- Hangs a load of up to 100 kg from the piston of an upright air cylinder with 1,200 mm of stroke. Pull: 1,043 N.
- It slides in a 12 mm bronze bush, lip seal and wiper, with greased seals and unoiled air.
- Datum: the wiper's lower edge, with the piston at the top of its stroke. The rod's top end then seats 1,361 mm above it, in a steel socket 80 mm deep, and an M8 screw from above holds it there.
- Below, a coupling takes 15 mm of M12 × 1.25 thread, with a 6 mm locknut over it, tightened at 35 N·m. The rod must be held against that with a spanner.
- No rough place may reach the wiper.
- When the trolley above hits its end stop, the hanging load swings about 0.2 rad and bends the rod at the bush.
- 60 a year.

Pull hardly matters: 1,043 N on a 12 mm rod is 9 MPa. The swing decides. With the rod well out, the moment at the bush is about 0.2 × √(1,043 N × 214 N·m²) = 94 N·m, or 560 MPa. Plain C45 would stay bent, so the rod is quenched and tempered 42CrMo4 with 900 MPa at yield.

It is cut from rod to 1,410 mm, which leaves 49 mm below the wiper at the top of the stroke. The first 25 mm are threaded for coupling and locknut. Two flats, 11 mm apart, follow from 28 to 40 mm for the spanner and stop 9 mm short of the wiper. The top end is tapped M8 for 19 mm of screw.

The sliding length is ground 0.06 mm under size, then hard-chromed to 12 f7 (11.966 to 11.984 mm), which runs free in the bush, and polished, for long wear against seals without oil.

CAD program (FreeCAD, mm):

```python
"""Piston rod. Quenched and tempered as sold, 900 MPa at yield, for the swing of a full load when the trolley meets its buffer. M12x1.25 at its foot, where z = 0; that is 49 mm below the wiper's lower edge at the top of the stroke. The chrome is polished to Ra 0.2."""

import math
import FreeCAD as App
import Part
from FreeCAD import Vector

ROD_D = 12
ROD_L = 1410
ROD_THREAD = 25
ROD_UNDER = 0.06
ROD_AF, ROD_FLAT_Z, ROD_FLAT_L = 11, 28, 12  # spanner flats, which never reach the wiper
THREADS = {"M8": (8, 1.25, 6.8)}
DOWN = Vector(0, 0, -1)
SIDES = (1, -1)


def half_section(outside):
    """The sketch that is revolved about z."""
    corners = [(0, outside[0][1])] + outside + [(0, outside[-1][1])]
    points = [Vector(d / 2, 0, z) for d, z in corners]
    return Part.Face(Part.makePolygon(points + points[:1]))


def tapped(at, along, size, reach):
    """A tapped hole for a screw that goes in by reach."""
    major, pitch, core = THREADS[size]
    run_out = math.ceil(16 * pitch) / 10
    depth = reach + 2 * run_out
    thread = Part.makeCylinder(major / 2, reach + run_out, at, along)
    drill = Part.makeCylinder(core / 2, depth, at, along)
    point = Part.makeCone(core / 2, 0, 0.3 * core, at + along * depth, along)
    return thread.multiFuse([drill, point])


ROD_HOLES = [tapped(Vector(0, 0, ROD_L), DOWN, "M8", 19)]


def spanner_flats(af, z0, z1):
    """The metal that leaves two flats, facing +y and -y."""
    return [Part.makeBox(2 * af, af, z1 - z0, Vector(-af, s * af - af / 2, z0)) for s in SIDES]


chamfer = 0.8
chrome_d = ROD_D - ROD_UNDER
rod = half_section([
    (ROD_D - 2 * chamfer, 0),
    (ROD_D, chamfer),
    (ROD_D, ROD_THREAD),
    (chrome_d, ROD_THREAD),
    (chrome_d, ROD_L - chamfer),
    (chrome_d - 2 * chamfer, ROD_L),
]).revolve(Vector(0, 0, 0), Vector(0, 0, 1), 360)

for metal in spanner_flats(ROD_AF, ROD_FLAT_Z, ROD_FLAT_Z + ROD_FLAT_L) + ROD_HOLES:
    rod = rod.cut(metal)

result = rod.removeSplitter()
Part.show(result)
```
